The fixed half of a solar panel's tilt joint is an open knuckle on an ASA mast. Two leads bend inside it on their way down the mast. The open end needs closing for good, after the leads are in. Take the plane of the mouth as datum.

- Bore: 22.6 mm across for the first 3 mm, then a shoulder down to 22 mm.
- Knuckle outside: 29.7 mm across at the mouth.
- The joint's parting face is 8 mm behind the mouth. The joint's other half ends 14.5 mm from that face, and both ends should look alike.
- The leads are 1.1 mm thick and need at least 4 mm of free depth beyond the mouth.
- There is nothing inside to service.
- It is exposed to rain, sun and knocks from a hand.
- Quantity: 100,000 a year.

Nothing behind this cap needs reaching again, so it can be cemented. That points to ASA, which bonds to the mast with the same solvent cement and weathers with it.

The skirt is 22.5 mm across, leaving 0.05 mm all round for cement. It goes 2.8 mm into the bore, just short of the shoulder, and its end is bevelled to start easily. The cap stands 6.5 mm out of the mouth, so the joint ends 14.5 mm from its parting face on both sides.

The roof is 1.5 mm thick, and the hollow under it gives the leads 5 mm beyond the mouth. The hollow continues straight from the skirt, so a plain core forms it. The price is a side wall about 5 mm thick outside the mouth, which cools slowly and may sink.

The part in CadQuery (millimetres):

```python
"""Mast cap."""

from math import radians, tan
import cadquery as cq

DRAFT = 1.0
SEAT = 3.0
BOND = 0.05
MAST_RING = 8
MAST_BORE = 11.3
KNUCKLE_R = 15
KNUCKLE_END = 14.5
CAP_T = 1.5


def rise(run, angle=DRAFT):
    return run * tan(radians(angle))


def turned(*outline):
    """A solid about z through points (radius, z)."""
    return cq.Workplane("XZ").polyline(outline).close().revolve(360, (0, 0, 0), (0, 1, 0))


radius = KNUCKLE_R - 0.1
skirt = MAST_BORE - BOND
height = KNUCKLE_END - MAST_RING

inner, under = skirt - 1.3, height - CAP_T

result = turned(
    (0, height),
    (radius - rise(height) - 0.3, height),
    (radius - rise(height), height - 0.3),
    (radius, 0),
    (skirt, 0),
    (skirt, 0.7 - SEAT),
    (skirt - 0.3, 0.2 - SEAT),
    (inner, 0.2 - SEAT),
    (inner - rise(under + SEAT), under),
    (0, under),
)
```
